- Carries an anti-tip roller under a corner of an indoor robot. In the front left corner it also holds one hinge of the sprung wheel carrier; turned round, the same piece serves the rear right corner.
- Datum: the rear fixing screw where it meets the floor plate's underside; x outward, y back, z up, mm.
- Fixing: two M5 from below, at y 0 and −25.
- Hinge: plain bush, 10 outside, 5.5 long, axis along x at y 0, z −42.
- Roller: 40 across, hub 19 wide, on a shoulder screw with M6 thread, axis at y −28, z −88. It seats on the hanger's outer face at x 23.
- The floor is at z −110; sills of 12.7 pass below.
- Loads: 120 N up at the roller, x 33; about 100 N at the hinge.
- 4 a year.

The roller and hinge both need a vertical face at x 23, and the screws need a horizontal one. One bent angle gives both. It is laser-cut from 5 mm 5052 and bent to an 8 mm inner radius.

The worst section is the top flange along its screws: 120 N × 33 mm = 4 N m on the 38 mm of metal that the two holes leave of its width, or about 25 MPa. That is low for this alloy.

The leg ends 9 mm below the roller's axis, 13 mm above the floor, so a sill passes with 0.3 mm to spare. Behind the roller its edge slants up, which keeps the low part short.

The axle's hole is drilled to 6.1 mm and the bush's seat reamed to 10 mm after bending, so the bend can't shift either. Tumbling breaks the edges before painting.

The model, in CadQuery:

```python
"""Left roller hanger. The origin is the robot's middle, on the floor; the brief's datum lies at (97, -122, 110)."""

import cadquery as cq

PLATE = 5
CLEAR = {2.5: 2.9, 3: 3.4, 4: 4.5, 5: 5.5, 6: 6.6}  # clearance holes
CLOSE = {6: 6.1, 8: 8.1}  # drilled holes that a shoulder screw seats on
BASE_Z = 110
BASE_TOP = BASE_Z + PLATE
BRACKET_X = 120
PIVOT_Y = -122
PIVOT_Z = 68
PIVOT_BUSH = (8, 10, 5.5, 15, 1)
ROLLER_D = 40
ROLLER_GAP = 2
ROLLER_Y, ROLLER_Z, ROLLER_NOSE = -150, ROLLER_GAP + ROLLER_D / 2, 9  # of the front pair; the rear pair stand opposite
ROLLER_HANGER_X, ROLLER_HANGER_Y = 89, (ROLLER_Y - ROLLER_NOSE, PIVOT_Y + 12)  # its inner edge; its front and rear edges
ROLLER_HANGER_HOLES = [(97, ROLLER_Y + 3), (97, PIVOT_Y)]
HANGER_BEND = 8


def make_left_roller_hanger():
    """In the front corner it also holds a pivot of the carrier; turned round, it serves the opposite corner."""
    low, (front, rear) = ROLLER_Z - ROLLER_NOSE, ROLLER_HANGER_Y
    inner_x, inner_z = BRACKET_X - PLATE, BASE_Z - PLATE
    hanger = (
        cq.Workplane("XZ", origin=(0, rear, 0))
        .polyline([
            (ROLLER_HANGER_X, BASE_Z), (BRACKET_X, BASE_Z), (BRACKET_X, low),
            (inner_x, low), (inner_x, inner_z), (ROLLER_HANGER_X, inner_z),
        ])
        .close()
        .extrude(rear - front)
        .edges(">X and >Z").fillet(HANGER_BEND + PLATE)
        .edges(cq.selectors.NearestToPointSelector((inner_x, (front + rear) / 2, inner_z))).fillet(HANGER_BEND)
    )
    # the leg slants up behind the roller, to clear a sill
    side = (
        cq.Workplane("YZ")
        .polyline([(front, BASE_TOP), (front, low), (ROLLER_Y + 6, low), (rear, PIVOT_Z - 10), (rear, BASE_TOP)])
        .close()
        .extrude(BRACKET_X + 1)
        .edges("|X and <Z").fillet(8)
        .edges("|X and >Y").edges("<Z").fillet(10)
    )
    base_holes = (
        cq.Workplane("XY", origin=(0, 0, BASE_Z))
        .pushPoints(ROLLER_HANGER_HOLES)
        .circle(CLEAR[5] / 2)
        .extrude(-PLATE)
    )
    leg = cq.Workplane("YZ", origin=(BRACKET_X, 0, 0))
    pivot_hole = leg.center(PIVOT_Y, PIVOT_Z).circle(PIVOT_BUSH[1] / 2).extrude(-PLATE)
    roller_hole = (
        cq.Workplane("YZ", origin=(BRACKET_X, ROLLER_Y, ROLLER_Z))
        .circle(CLOSE[6] / 2)
        .extrude(-PLATE)
    )
    return hanger.intersect(side).cut(base_holes).cut(pivot_hole).cut(roller_hole)


result = make_left_roller_hanger()
```
